Between a glove's folding link chain and the back of the wearer's finger sits a small pad that spreads up to 20 N of pressure, never a pull, and stays with the chain when the liner is taken off. Measured from the 2 mm pivot pin that it hangs on, the chain's rounded beam ends have a radius of 6.25 mm and span 9.8 mm to one side and 8.2 to the other, with a slot 1.5 mm wide between them at zero; the finger is about 20 mm wide, and the next finger's pad limits the width to 18. The liner carries a sewn-on dovetail shoe that enters from the rear, 13 mm long, 11.4 wide at its foot and 9.2 at the skin, the foot 0.8 mm beyond the crown of its 16 mm hollow and the flanks leaning in at 45 degrees from 0.4 mm nearer the skin, with a sprung catch 2.8 mm wide, 1.8 long and 0.6 high, its middle 1.3 mm from the rear end; 480 pads a year.

The pin should carry only the pad's weight, and the strong beam ends the pressure. So the eye, 1 mm thick in the 1.5 mm slot, has a 3 mm bore with 0.5 mm of play round the pin. The pad's top lies 6.6 mm from the pin's axis, only 0.35 off the beam ends, and meets them first.

The pad is 16 mm long and 16 wide, centred on the beams, and hollowed to a radius of 16 mm for the finger. At 20 N that is about 0.08 MPa on the skin. The shoe's groove is open at the rear and closed by 1.5 mm in front, with 0.2 mm of side play and a pocket for the catch.

It is printed in PETG on its side, so the layers run through the thin eye instead of across it. Fine layers of 0.1 mm keep the dovetail true, and the eye is drilled clear of its support afterwards. The groove's upper lip begins in the air too, so it is printed on support, which is picked out until a shoe slides in.

CAD program (CadQuery, mm):

```python
"""Finger saddle. The origin is on the pin's axis: x runs toward the fingertip, y from the pin toward the finger, z along the pin. The pad's top is its face toward the pin."""

import math
import cadquery as cq

TOP, BOTTOM = 9.8, -8.2  # outer faces of the chain's beams
MIDDLE = (TOP + BOTTOM) / 2
SEAM = 0.4
PAD_TOP = 6.6
SADDLE_LIP = 0.7
EYE_R, EYE_BORE, EYE_T = 3.8, 3, 1  # the saddle hangs loosely on the pivot pin; under load it bears on the beams' ends
x0, x1, width, crown, radius = -10, 6, 16, 9.1, 16  # from x, to x, width, crown and radius of the hollow
SADDLE_SEAM_Y = 7.8
# length, thickness, half width at the foot and at the neck, height of the slope between them
length, thick, foot, neck, slope = 13, 0.8, 5.7, 4.1, 1.6  # a saddle only presses on its shoe, whose hollow ends it on the slope, at a half width of 4.6
SHOE_PLAY = 0.2
SHOE_LAND = 0.4
TONGUE_W = 2.8
CLICK_IN = 1.3
CLICK_L = 1.8
CLICK_H = 0.6


def dovetail(play=0.0):
    """A shoe's section, about the crown of its hollow."""
    side = [(-thick, foot + play), (SHOE_LAND - thick, foot + play), (SHOE_LAND + slope - thick, neck + play), (3, neck + play)]
    return side + [(y, -z) for y, z in side[::-1]]


def pad(lip_w):
    """A block that lies on the finger, hollowed to fit it, with the groove for its shoe."""
    lip = crown + radius - math.sqrt(radius ** 2 - (width / 2 - lip_w) ** 2)
    block = (
        cq.Workplane("XY", origin=(x0, PAD_TOP, MIDDLE))
        .box(x1 - x0, lip - PAD_TOP, width, centered=(False, False, True))
        .edges("|Z").edges("<Y").edges(">X").fillet(3)
        .edges("|Z").edges("<Y").edges("<X").chamfer(1)
    )
    hollow = cq.Workplane("YZ", origin=(0, crown + radius, MIDDLE)).circle(radius).extrude(30, both=True)
    shoe_x = (x0 + x1) / 2
    groove = (
        cq.Workplane("YZ", origin=(shoe_x + length / 2, crown, MIDDLE))
        .polyline(dovetail(SHOE_PLAY)).close()
        .extrude(-(x1 - x0))
    )
    click = (
        cq.Workplane("XY", origin=(shoe_x + CLICK_IN - length / 2, crown - thick, MIDDLE))
        .box(CLICK_L, 2 * CLICK_H + 0.1, TONGUE_W + 2 * SHOE_PLAY)
    )
    return block.cut(hollow).cut(groove).cut(click)


eye = cq.Workplane("XY").circle(EYE_R).extrude(EYE_T / 2, both=True)
web = (
    cq.Workplane("XY")
    .polyline([(-2.8, 0), (2.8, 0), (2.2, PAD_TOP + 0.5), (-2.8, PAD_TOP + 0.5)]).close()
    .extrude(EYE_T / 2, both=True)
)
bore = cq.Workplane("XY").circle(EYE_BORE / 2).extrude(1, both=True)
seams = (
    cq.Workplane("YZ", origin=(0, SADDLE_SEAM_Y, MIDDLE))
    .pushPoints([(0, width / 2), (0, -width / 2)])
    .rect(SEAM, SEAM)
    .extrude(15, both=True)
)

result = pad(SADDLE_LIP).union(eye).union(web).cut(bore).cut(seams)
```
